In a robot gripper, one actuator closes three fingers through this central gear. It sits on a 10 mm shaft with a 3 mm parallel key, 10 mm long, which stands 1.2 mm above the shaft. From the shaft's shoulder to the lid there is 12 mm. It meshes with three idlers of 17 teeth, module 0.8, 20° and 11 mm wide, whose axes lie 16.4 mm from its own. The actuator gives 7 N m, and 11 at its peak, in both directions. The gears are greased and enclosed, and the need is 200 a year.

The distance sets the teeth: 2 x 16.4/0.8 - 17 = 24. At peak each idler takes a third of 11 N m at 9.6 mm, or 382 N. On 11 mm of width against 17 teeth that makes a contact stress of about 990 MPa. Soft steel would pit, so I hob the gear in 16MnCr5 and case harden it.

The width of 11 matches the idlers and leaves 1 to the lid. The keyway reaches 6.4 from the axis, and from its corners to the tooth roots 2.0 of steel remains. It is 3.06 wide, so that the key still enters after hardening; retaining compound fills the play, because the gear is driven both ways. The key's side bears 2,200 N on 1.2 x 10 mm, or 183 MPa. Each tooth is thinned by 0.06 for backlash.

The part in build123d (millimetres):

```python
"""Sun gear."""

import math
from build123d import *

SLIP = 0.06
GEAR_W = 11
MODULE = 0.8
SUN_TEETH = 24
BACKLASH = 0.06
MOTOR_SHAFT = 10
MOTOR_KEY = 3
KEYWAY, KEYWAY_W = 1.4, MOTOR_KEY + SLIP  # DIN 6885: depth in the hub, and the width of a free fit, which retaining compound fills


def polar(r, angle):
    return r * math.cos(math.radians(angle)), r * math.sin(math.radians(angle))


def angles(count, start=0):
    return [start + k * 360 / count for k in range(count)]


def gear_outline(teeth):
    """Involute teeth of 20 degrees, radial below the base circle, with a gap on the x axis."""
    pitch = MODULE * teeth / 2
    base, tip, root = pitch * math.cos(math.radians(20)), pitch + MODULE, pitch - 1.25 * MODULE
    involute = lambda r: math.tan(math.acos(min(base / r, 1))) - math.acos(min(base / r, 1))
    half = lambda r: math.degrees((math.pi * MODULE / 2 - BACKLASH) / (2 * pitch) + involute(pitch) - involute(r))
    radii = (base, pitch + 0.2 * MODULE, tip)
    with BuildSketch() as sketch:
        with BuildLine():
            for a in angles(teeth, 180 / teeth):
                ThreePointArc(*[polar(r, a - half(r)) for r in radii])
                Line(polar(tip, a - half(tip)), polar(tip, a + half(tip)))
                ThreePointArc(*[polar(r, a + half(r)) for r in radii[::-1]])
                gap = a + half(base), a + 360 / teeth - half(base)
                Polyline(polar(base, gap[0]), polar(root, gap[0]), polar(root, gap[1]), polar(base, gap[1]))
        make_face()
    return sketch.sketch


with BuildPart() as gear:
    extrude(gear_outline(SUN_TEETH), GEAR_W)
    Hole(MOTOR_SHAFT / 2)
    Box(MOTOR_SHAFT / 2 + KEYWAY, KEYWAY_W, GEAR_W, align=(Align.MIN, Align.CENTER, Align.MIN), mode=Mode.SUBTRACT)

result = gear.part
```
